Between elbow and wrist of a robot arm, a hollow link must carry up to 229 N m of bending and 36 N m of twist while wires run through it. Its neighbours are two coaxial plugs of 59.9 mm diameter and 40 mm length that point at each other from shoulders 218 mm apart; taking the elbow's shoulder as datum, 5 mm cross pins that set the wrist's angle enter the plugs at 20 and 198 mm, on one line. The shoulders are 70 mm across at the elbow and 67.5 mm at the wrist, and the outside should not stand proud of them; it is wiped with disinfectant, and 150 are made a year.

The link is round, straight and hollow, so drawn 6061-T6 tube of 65 mm with a 3 mm wall gives nearly all of it. It is sawn and faced to 218 mm. The outside stays just inside both shoulders.

- **Fit:** drawn bores are not true enough for an even glue line. Each end is bored to 60 mm for 41 mm, which leaves 0.05 mm of glue all round the plug and 1 mm beyond its end.
- **Strength:** the bored ends have 2.5 mm of wall. At the section through a pin hole, 229 N m gives about 34 MPa, far below the alloy's yield.
- **Angle:** glue alone would let the two ends set at any angle. Both pin holes are reamed in one jig, 20 mm from each end and in line, so the pins set the angle and back up the bond.

The 59 mm bore between the plugs is left as drawn.

CAD program (build123d, mm):

```python
"""Forearm tube. Z runs from wrist to elbow: the wrist's shoulder is at z = 15, and the elbow's, the datum, at z = 233.
The pin holes look to +X, the arm's far side."""

from math import pi, radians, sin, tan
from types import SimpleNamespace as Sizes
from build123d import *

UPPER_ARM, FOREARM = 425, 362
UPPER_D, FORE_D, TUBE_WALL = 86, 65, 3
BEND_L = 75
STANDOFF = 20
BOARD_T = 1.6
KEY_W = 4
PRESS = 0.02
PLUG_L = 40
PLUG_WALL = 4
LINK_PIN = 5


def code_disc(pairs, pole, spacing):
    """A magnetic nonius disc: pole pairs and pole width of its outer track, and the way to its inner one."""
    r, half = round(pairs * pole / pi - spacing / 2, 2), spacing / 2 + 1.7
    return Sizes(pairs=pairs, pole=pole, r=r, inner=r - half, outer=r + half)


def joint_sizes(**given):
    """One size of joint. Heights run along its axis, from the neck's axis toward the output."""
    j = Sizes(**given)
    j.seat = j.out - j.gear_rise
    j.web_back = j.seat - j.web
    j.input = j.out + 1 - j.gear_length
    j.stack_top = j.input - 3
    j.stack_end = j.stack_top - j.stack
    j.carrier_end = j.stack_end - j.winding - 2
    j.plate_end = j.carrier_end - 8
    j.bearing_top = j.carrier_end + 1
    j.journal = j.bearing[0] + 0.015
    j.brake_end = j.plate_end - j.brake_h
    j.board = j.plate_end - STANDOFF
    j.hub_end, j.key_end = j.brake_end + 2.5, j.brake_end + 6.5
    j.code_face = j.board + 1.4  # 0.5 off the sensors' backs
    j.shaft_end, j.ring_seat = j.code_face + 2.5, j.hub - 0.5
    j.band_bore = j.groove - 0.6  # stretched into its groove, between two shoulders
    j.inner_top = j.key_end + KEY_W / 2 + 0.5 + j.inner_bearing[2]
    j.plug = j.link - 2 * TUBE_WALL + 1
    j.boss = j.board - BOARD_T - STANDOFF
    return j


LARGE = joint_sizes(name="Large", d=124, room=114, mouth=116, out=68, rear=-64, back=-76, cap_d=122, neck=75, neck_d=118, neck_room=109, groove=115,
                    spigot=106, spigot_l=12,
                    m=4, radials=8, radial_l=12, web=8, flange=4.5, ratio=160, torque=(87, 229),
                    gear_d=115, gear_t=9, gear_bolts=102, bolts=12, gear_body=90, gear_depth=27.5, gear_rise=21, gear_length=55.5, gear_bore=29,
                    gear_shaft=38, out_bolts=77, out_places=16, out_thread=7, in_bolts=33.5,
                    stator=85, stack=13, winding=5.5, rim=2.2, stator_bore=63, rotor_bore=51, carrier_d=112, carrier_flange=8, posts=104,
                    bearing=(50, 65, 7), inner_bearing=(35, 44, 5), hub=49, brake_d=84, brake_h=13, brake_bolts=76, tube=26, tube_bore=22,
                    tube_seat=24, motor_code=code_disc(64, 1.5, 3.6), output_code=code_disc(32, 2, 4),
                    board_d=112, board_hole=22, link=UPPER_D, collar_t=13, collar_l=27, pin_angle=180,
                    plugs={"J1": (-14, 44), "J2": (-14, -44), "J3": (38, 23.5), "J4": (38, -19.5), "J5": (1, 48), "J6": (36, -1)})
SMALL = joint_sizes(name="Small", d=84, room=76, mouth=77, out=56, rear=-60, back=-74, cap_d=80, neck=54, neck_d=80, neck_room=72, groove=77.6,
                    spigot=70, spigot_l=9,
                    m=3, radials=6, radial_l=8, web=6, flange=4, ratio=100, torque=(10, 36),
                    gear_d=74, gear_t=7, gear_bolts=64, bolts=8, gear_body=54, gear_depth=26, gear_rise=19, gear_length=52.5, gear_bore=14,
                    gear_shaft=20, out_bolts=44, out_places=12, out_thread=5,
                    stator=60, stack=10, winding=4.5, rim=1.8, stator_bore=43, rotor_bore=33, carrier_d=74, carrier_flange=12, posts=68,
                    bearing=(30, 42, 7), inner_bearing=(17, 23, 4), hub=29.5, brake_d=59, brake_h=12, brake_bolts=51, tube=13.5, tube_bore=10.5,
                    tube_seat=12.5, motor_code=code_disc(64, 1.28, 3.6), output_code=code_disc(32, 1.28, 3.6),
                    board_d=75, board_hole=12, link=FORE_D, collar_t=6, collar_l=15, pin_angle=0,
                    plugs={"J1": (-4, 31.5), "J2": (-4, -31.5), "J3": (27, 14.5), "J4": (27.5, -13), "J5": (-25, 16.5)})
CUT = Mode.SUBTRACT


def outline(corners, plane=Plane.XY):
    """A flat face through corners (u, v) or (u, v, radius); a negative radius is a chamfer."""
    points, marks = [Vector(*c[:2]) for c in corners], []
    for k, corner in enumerate(corners):
        at, radius = points[k], corner[2] if len(corner) > 2 else 0
        back, on = (points[k - 1] - at).normalized(), (points[(k + 1) % len(points)] - at).normalized()
        if radius < 0:
            marks.append((at - back * radius, None, at - on * radius))
        elif radius:
            half = radians(back.get_angle(on)) / 2
            marks.append((at + back * (radius / tan(half)), at + (back + on).normalized() * (radius / sin(half) - radius),
                          at + on * (radius / tan(half))))
        else:
            marks.append((at, None, at))
    edges = []
    for (start, mid, end), following in zip(marks, marks[1:] + marks[:1]):
        if mid is not None:
            edges.append(Edge.make_three_point_arc(start, mid, end))
        elif (end - start).length > 1e-6:
            edges.append(Edge.make_line(start, end))
        if (following[0] - end).length > 1e-6:
            edges.append(Edge.make_line(end, following[0]))
    face = Face(Wire(edges))
    return plane * (face if face.normal_at().Z > 0 else -face)


def disc(d, at=(0, 0), plane=Plane.XY):
    return plane * Face(Wire.make_circle(d / 2, Plane((*at, 0))))


def spin(profile, mode=Mode.ADD, plane=Plane.XY):
    """Feature: a profile of (radius, height) revolved about the plane's normal."""
    revolve(plane * outline(profile, Plane.XZ), Axis(plane.origin, plane.z_dir), mode=mode)


def pins(points, d, start, end, plane=Plane.XY, mode=Mode.ADD):
    """Feature: round bosses at points of the plane, between two heights above it."""
    extrude([disc(d, at, plane.offset(start)) for at in points], end - start, mode=mode)


def holes(points, d, start, end, plane=Plane.XY):
    pins(points, d, start, end, plane, CUT)


def bored(plane, points, d, depth, sink=0, ream=False, blind=False):
    """A set of drilled holes that go in against the plane's normal."""
    return Sizes(plane=plane, points=points, d=d, depth=depth, sink=sink, ream=ream, blind=blind, tap=False)


def drill(sets):
    """Feature: sets of holes; a blind thread is drilled three pitches deeper."""
    for s in sets:
        holes(s.points, s.d, -s.depth, 0, s.plane)
        if s.tap and s.blind:
            holes(s.points, s.core, -s.depth - 3 * s.pitch, 0, s.plane)
        for at in s.points if s.blind and not s.tap else ():
            spin([(0, -s.depth), (s.d / 2, -s.depth), (0, -s.depth - 0.3 * s.d)], CUT, Plane(s.plane.location * Pos(*at)))
        for at in s.points if s.sink else ():
            spin([(0, 0), (s.sink / 2, 0), (0, -s.sink / 2)], CUT, Plane(s.plane.location * Pos(*at)))


def pin_hole(j, d, z, fit, plane=Plane.XY):
    """For the cross pin that clocks a bonded joint and backs it up, on the arm's far side"""
    face = Plane(plane.location * Rot(0, 0, j.pin_angle) * Pos(d / 2, 0, z) * Rot(0, 90, 0))
    return bored(face, [(0, 0)], LINK_PIN + fit, PLUG_WALL + 1, ream=True)


LINK_ENDS = {"Large": (LARGE.collar_l, UPPER_ARM - 2 * LARGE.neck - LARGE.collar_l), "Small": (SMALL.collar_l, FOREARM - SMALL.neck - BEND_L)}


def link_profile(j):
    """Drawn tube, bored true at both ends."""
    (low, high), seat, bore, depth = LINK_ENDS[j.name], j.plug / 2, j.link / 2 - TUBE_WALL, PLUG_L + 1
    return [(seat, low, -0.4), (j.link / 2, low), (j.link / 2, high), (seat, high, -0.4), (seat, high - depth), (bore, high - depth - 1),
            (bore, low + depth + 1), (seat, low + depth)]


def link_holes(j):
    low, high = LINK_ENDS[j.name]
    return [pin_hole(j, j.link, z, PRESS) for z in (low + PLUG_L / 2, high - PLUG_L / 2)]


profile = link_profile(SMALL)
sets = link_holes(SMALL)

with BuildPart() as piece:
    spin(profile)
    drill(sets)

result = piece.part
```
